- An adjustable fin in the water jet of a pool robot, by which the owner bends its course. Range: 12°, ended by stops.
- Datum: the pivot axis and the top of its 36 mm round stand; x points to the robot's swivel axis, 136.5 mm away.
- The stand has a 9.4 mm hole through a 4 mm seat. Below it go a 9 x 1.5 mm O-ring, squeezed to 1.2 mm, and a washer under a 3.5 mm screw.
- Two 4.5 mm stop pegs stand 3 mm high at 22 mm radius, at -8.6° and +20.6° from x.
- Scale marks lie toward the swivel, from 39 mm radius.
- The jet starts at x = 58.5, y = -3 and drifts 15° toward +y. It is 22 mm wide, 18 to 35 mm up, and pushes with 4 N.
- A part of the turning head sweeps to x = 29 between 20 and 34 mm up.
- Sun, pool water; 40,000 a year.

By the time the jet reaches the pivot it has drifted to y = 13 mm. I therefore set three vanes at -15, 7.5 and 30 mm: the outer two straddle the jet there and the middle one stands in it. They reach 56 mm up, well above the jet. Their front edges lean back, clear of the sweeping head.

The plate's top rises from 6 to 21.5 mm, so only its last 18 mm stand in the jet.

A 12 mm shoulder turns on the stand, and a 9 mm post passes the seat and takes the screw. The post is 5.2 mm long: seat plus squeezed ring. The washer thus seats on the post, and the ring's squeeze does not depend on the screw's torque. A 2 mm keel runs between the pegs, and a pointer shows the setting.

The fin is moulded in ASA for the sun. The vanes are 1.8 mm at the top and thicken downward, which gives draft and a stronger root.

The model, in FreeCAD:

```python
"""Fin A. Three vanes on a raked plate, about its pivot.

Z runs up from the pool floor: the top of the stand, here called the stalk, lies at STALK_Z = 117.5.
"""

import math

import FreeCAD as App
import Part
from FreeCAD import Vector

WALL = 2.5
DRAFT = 1.0  # degrees
FINE_DRAFT = 0.6  # ribs, bosses and bores
SEAT_T = 4
VANE_T = 1.8
FIN_POST_D = 9
FIN_SHOULDER_D = 12
FIN_RING = 1.5
FIN_SQUEEZE = 0.3
FIN_A_PLATE, FIN_A_Y = [(27, 121), (-52, 136.5)], 31.5
FIN_A_VANES = (-15, 7.5, 30)
FIN_A_VANE = [(-41, 154), (-30, 168), (-22, 172.7), (-13, 173.3), (14, 169.5)]
STALK_D = 36
STALK_Z = 117.5


def tan(degrees):
    return math.tan(math.radians(degrees))


def along_y(y0, y1, *points):
    """A prism from y0 to y1 whose corners are given in x and z."""
    corners = [Vector(x, y0, z) for x, z in points]
    return Part.Face(Part.makePolygon(corners + corners[:1])).extrude(Vector(0, y1 - y0, 0))


def along_x(x0, x1, *points):
    """A prism from x0 to x1 whose corners are given in y and z."""
    corners = [Vector(x0, y, z) for y, z in points]
    return Part.Face(Part.makePolygon(corners + corners[:1])).extrude(Vector(x1 - x0, 0, 0))


def block(x0, x1, y0, y1, z0, z1, draft=DRAFT):
    """A box with these sizes at z0, which narrows toward z1."""
    (low, a), (high, b) = sorted(((z0, 0), (z1, abs(z1 - z0) * tan(draft))))
    # a wedge tapers along its own y, which is then turned up to z
    wedge = Part.makeWedge(x0 + a, low, -y1 + a, -y1 + b, x0 + b,
                           x1 - a, high, -y0 - a, -y0 - b, x1 - b)
    return wedge.rotated(Vector(0, 0, 0), Vector(1, 0, 0), 90)


def post(x, y, d, z0, z1, draft=FINE_DRAFT):
    """A boss or a cored hole, d across at z0, which narrows toward z1."""
    high = abs(z1 - z0)
    return Part.makeCone(d / 2, d / 2 - high * tan(draft), high, Vector(x, y, z0), Vector(0, 0, z1 - z0))


def tube(inner, outer, z0, z1, x=0, y=0):
    """A ring wall with these diameters at its root, z0."""
    return post(x, y, outer, z0, z1, DRAFT).cut(post(x, y, inner, z0, z1, -DRAFT))


POINTER_R = 32
POINTER_W = 4


def vane(y, z0, top, curve, *corners):
    """A thin upright plate that thickens toward its foot."""
    half = VANE_T / 2
    foot = half + (top - z0) * tan(FINE_DRAFT)
    curve = [Vector(x, y - 3, z) for x, z in curve]
    corners = [Vector(x, y - 3, z) for x, z in corners]
    spline = Part.BSplineCurve()
    spline.interpolate(curve)
    lines = Part.makePolygon([curve[-1], *corners, curve[0]])
    plate = Part.Face(Part.Wire([spline.toShape(), *lines.Edges])).extrude(Vector(0, 6, 0))
    return plate.common(along_x(-80, 80, (y - foot, z0), (y + foot, z0), (y + half, top + 1), (y - half, top + 1)))


def fin_pivot(seat_z, top_z):
    """A fin's post, which passes its seat and takes a screw from below."""
    foot = seat_z - SEAT_T - FIN_RING + FIN_SQUEEZE
    shoulder = post(0, 0, FIN_SHOULDER_D, seat_z, top_z, -DRAFT)
    return shoulder.fuse(post(0, 0, FIN_POST_D, foot, seat_z + 1, -DRAFT)), post(0, 0, 2.85, foot, top_z - 1, DRAFT)


def fin_a_z(x):
    (x0, z0), (x1, z1) = FIN_A_PLATE
    return z0 + (z1 - z0) * (x - x0) / (x1 - x0)


def above_fin_a(lift):
    return along_y(-60, 60, (-80, fin_a_z(-80) + lift), (60, fin_a_z(60) + lift), (60, 200), (-80, 200))


(front, _), (tail, _) = FIN_A_PLATE
pivot, pilot = fin_pivot(STALK_Z, fin_a_z(0) + 1)

fin = block(tail, front, -FIN_A_Y, FIN_A_Y, 115, 150, FINE_DRAFT).common(above_fin_a(0)).cut(above_fin_a(WALL))
edge = block(tail, front, -FIN_A_Y, -FIN_A_Y + 2.8, 115, 150, FINE_DRAFT)  # the turned-up edge
fin = fin.fuse(edge.common(above_fin_a(1)).cut(above_fin_a(7))).removeSplitter()

# the long edges of the underside
underside = max(fin.Faces, key=lambda face: face.Area)
fin = fin.makeFillet(2, [e for e in underside.Edges if e.Length > 70])

for y in FIN_A_VANES:
    fin = fin.fuse(vane(
        y, 120, FIN_A_VANE[-2][1],
        [(tail + 0.8, fin_a_z(tail) + 1.2), *FIN_A_VANE[:-1]],
        FIN_A_VANE[-1],
        (front - 1.5, fin_a_z(front - 1.5) + 1.2),
    ))
fin = fin.fuse(tube(STALK_D - 4.4, STALK_D, 132, STALK_Z + 0.4).cut(above_fin_a(1)))
rib = block(-46, -STALK_D / 2 + 1.3, -1, 1, 137, 118)
fin = fin.fuse(rib.common(along_y(-3, 3, (-15, STALK_Z + 1), (-45, fin_a_z(-45) + 1), (-15, fin_a_z(-15) + 1))))
keel = block(STALK_D / 2 - 1, front - 1, -1, 1, STALK_Z + 0.4, 126, -FINE_DRAFT)  # the keel, which the stalk's pegs stop
fin = fin.fuse(keel.cut(above_fin_a(1)))
fin = fin.fuse(block(front - 2, POINTER_R + 1, -POINTER_W / 2, POINTER_W / 2, fin_a_z(front) + 0.3, fin_a_z(front) + 2.3, 0))
fin = fin.fuse(pivot.cut(above_fin_a(1.5))).removeSplitter()

result = fin.cut(pilot)
Part.show(result)
```
